Safe holding of a robot's wrist without power depends on this part, which a pin catches. It sits on a 20 mm motor shaft, ahead of a 100:1 reducer, and must slip on the shaft in a hard stop instead of breaking the reducer. A steel collar, 27 mm across, lies on one side; 3.1 mm from it is a fixed shim, with a wave washer that presses 100 N when squeezed to 1.2 mm. A 3 mm pin moves radially: its tip is 18.1 mm from the axis when drawn back and 14.3 mm when a spring lets it drop. The load must not push the pin out again. Three wrists per robot, 300 a year.

The wheel is clamped by friction, so it is a flat disc, laser-cut from hardened spring steel strip. Cutting it already hard avoids warping, and the strip's faces serve as friction faces as they are.

The washer's 1.2 mm leaves 1.9 mm for the disc. With 100 N, two faces at a mean radius of 11.6 mm and friction of 0.15, it slips at about 0.35 N m, or 35 N m after the reducer. The 20.2 mm bore turns freely on the shaft.

The teeth end at 17.5 mm radius, 0.6 mm short of the drawn-back pin. The gaps have straight floors, 13.7 mm from the axis beside the teeth and 12.8 mm midway, so the dropped pin doesn't touch bottom. Each tooth is wider at its tip than at its root: its flank lies parallel to the pin when they meet, so the load can't push the pin outward. With six teeth the motor turns at most 60° before it is caught, even if the pin first lands on a tooth; that is 0.6° at the wrist.

The part in CadQuery (millimetres):

```python
"""Small star wheel."""

import math
import cadquery as cq

STAR_T = 1.9
STAR_CATCH = 15
BRAKE_PIN = 3
BRAKE_STROKE = 3.8
BEARING = (20, 32, 7)
STAR = 35


def polar(r, degrees):
    return r * math.cos(math.radians(degrees)), r * math.sin(math.radians(degrees))


def star_wheel():
    """The brake's pin drops between its six teeth. Their flanks are undercut to lie parallel to the pin, so that the load can't push it out."""
    tip, root = STAR / 2, STAR / 2 - BRAKE_STROKE
    flank = lambda r: STAR_CATCH - math.degrees(math.asin(BRAKE_PIN / 2 / r))
    corners = [polar(r, 60 * k + side * flank(r)) for k in range(6) for r, side in ((root, -1), (tip, -1), (tip, 1), (root, 1))]
    return (
        cq.Workplane("XY")
        .polyline(corners)
        .close()
        .extrude(STAR_T)
        .edges("|Z")
        .fillet(0.4)
        .faces(">Z")
        .workplane(origin=(0, 0, STAR_T))
        .hole(BEARING[0] + 0.2)
    )


result = star_wheel()
```
